On a shoulder harness, the wearer sets the length with a 25 mm strap that comes out under the lower front end of each shoulder pad. People who share the harness can't find that strap at a glance against black cloth. We want a bright marker on the pad's outer face, just above the strap.

The pad's end is about 64 mm wide there, with a 6 mm binding round its edge, and the strap comes out below it, about 10 mm outward of its middle. The marker is sewn to the cloth panel on the pad. It carries no load, but gets rubbed by sleeves and tool belts, rained on and washed. It must stay flat and have nothing to catch on. One design has to serve both the left and the right pad. 2,000 a year.

A marker that is rubbed and washed should have its colour all the way through, so this is yellow PVC sheet, 2 mm thick, rather than printed cloth. A needle goes through it, and a steel-rule die cuts it in one stroke.

It is 16 mm long and narrows from 30 to 20 mm. The narrow end faces down, so the shape itself points at the strap. At its widest it covers less than half of the pad's end, which leaves dark cloth showing on both sides.

The outline is symmetrical about its length, so the same piece fits either pad, with either face up. The corners have a 1 mm radius, to take off the points that would lift first and catch a sleeve.

The model, in FreeCAD:

```python
"""Side tab."""

import FreeCAD as App
import Part
from FreeCAD import Vector

TAB = 2
RADIUS = 1

corners = [Vector(-8, -15, 0), Vector(8, -10, 0), Vector(8, 10, 0), Vector(-8, 15, 0)]
blank = Part.Face(Part.makePolygon(corners + corners[:1])).extrude(Vector(0, 0, TAB))
upright = [e for e in blank.Edges if e.BoundBox.ZLength > TAB / 2]
SIDE_TAB = blank.makeFillet(RADIUS, upright)

result = SIDE_TAB
Part.show(result)
```
